- **Purpose:** keeps a truck's mast carriage from rolling off the open end of its leg track if the cylinder that normally ends the stroke lets go.
- **Datum:** floor, and the steering axis for x, forward.
- **Track:** a rolled channel lying on its side, open toward the truck's middle. Flanges' inner faces at z = 117 and 219, 32 mm deep from web to mouth, ending at x = 1,578.
- **Roller:** 101.2 mm diameter, 30 mm wide, axis at z = 168. In normal use its front comes to x = 1,535.6.
- **Carriage side plate:** passes 3 mm clear of the channel's mouth, on the side of the truck's middle.
- **Behind the 19 mm web:** a 75 mm plate with a wheel arch of 113 mm radius about x = 1,469, z = 107.5. Its top edge falls from z = 238 at x = 1,490 to 226 at x = 1,576.
- **Load:** 2,700 kg at 80 mm/s, or 1.3 kN standing on a slope, shared by two stops. If the cylinder lets go on the slope, that 1.3 kN can drive the carriage through its whole stroke of 560 mm.
- **Service:** the carriage must roll out for repair.
- **Quantity:** 300 a year.

The carriage leaves by the same way that this part blocks, so the stop has to come out. I make it a loose block of S355, profile cut from 32 mm plate, and hold it with two M16 × 30 cap screws from the truck's middle.

Its rear face is at x = 1,540, 4.4 mm beyond the roller's normal end, so it is touched only after a failure. It is 36 mm long and ends inside the channel. The 32 mm thickness fills the track's depth and stays clear of the carriage plate. A rolled channel has a radius at the foot of each flange, and with 0.5 mm to the flanges a sharp-edged block would ride on it and stand off the web. So the block's two 36 mm edges at the web, along the flanges, have a 4 mm chamfer, which clears a radius of up to 4 mm.

The screws sit at x = 1,558, z = 135 and 201, 33 mm below and above the roller's axis, so a hit doesn't try to turn the block. It also lets one block serve both legs, turned over for the second. Standing on the slope, each stop sees 0.65 kN, or 2 MPa in shear in its two screws, and at 80 mm/s the blow is 4.3 J a stop.

But if the cylinder lets go at the start of the stroke on that slope, the carriage rolls 564 mm and brings 0.65 kN × 0.564 m = 367 J to each stop. One M10 screw of grade 8.8, put in from outside the leg through the solid metal above the wheel arch, shears at 28 kN and would have to give 13 mm, so it wouldn't hold. A much larger screw has no room there: an M20's sunk head would leave 2.5 mm to the wheel arch. That is why the two M16 screws, of grade 12.9, go in from the truck's middle. Their heads are sunk 17 mm in the block, and their threads end inside the 19 mm web, clear of the wheel. I ask the leg's designer for two M16 threads through the web at these points, in place of the hole for an M10 screw at x = 1,559, z = 204 in web and plate.

The pair bears 230 kN in shear alone, and 200 kN when the hit also tips the block off the web. That is enough if carriage and leg spring 4 mm, which isn't shown yet; the blow is to be tested at 367 J a stop.

CAD program (CadQuery, mm):

```python
"""Reach stop."""

import cadquery as cq

leg_z = (98, 238)
channel_y, channel_t = (440, 491), 19
stop_x, stop_chamfer = (1540, 1576), 4  # the chamfer clears the radii at the channel's web
stop_screw_x, stop_screw_z = 1558, (135, 201)
screw_hole, screw_counterbore = 17.5, (26, 17)  # for M16 cap screws; the counterbore's diameter and depth

half = (channel_y[1] - channel_t - channel_y[0]) / 2
stop_z = (leg_z[0] + channel_t + 0.5, leg_z[1] - channel_t - 0.5)
screw_heads = [(stop_screw_x, z) for z in stop_screw_z]

# as it stands in the left leg, with the web at y = half; turned over, it fits the right
block = cq.Workplane("XY", origin=(sum(stop_x) / 2, 0, sum(stop_z) / 2)).box(
    stop_x[1] - stop_x[0], 2 * half, stop_z[1] - stop_z[0]
)
chamfered = block.edges("|X and >Y").chamfer(stop_chamfer)
stop = (
    block.edges("|Y")
    .fillet(3)
    .intersect(chamfered)
    .copyWorkplane(cq.Workplane("XZ", origin=(0, -half, 0)))
    .pushPoints(screw_heads)
    .cboreHole(screw_hole, *screw_counterbore)
)

result = stop
```
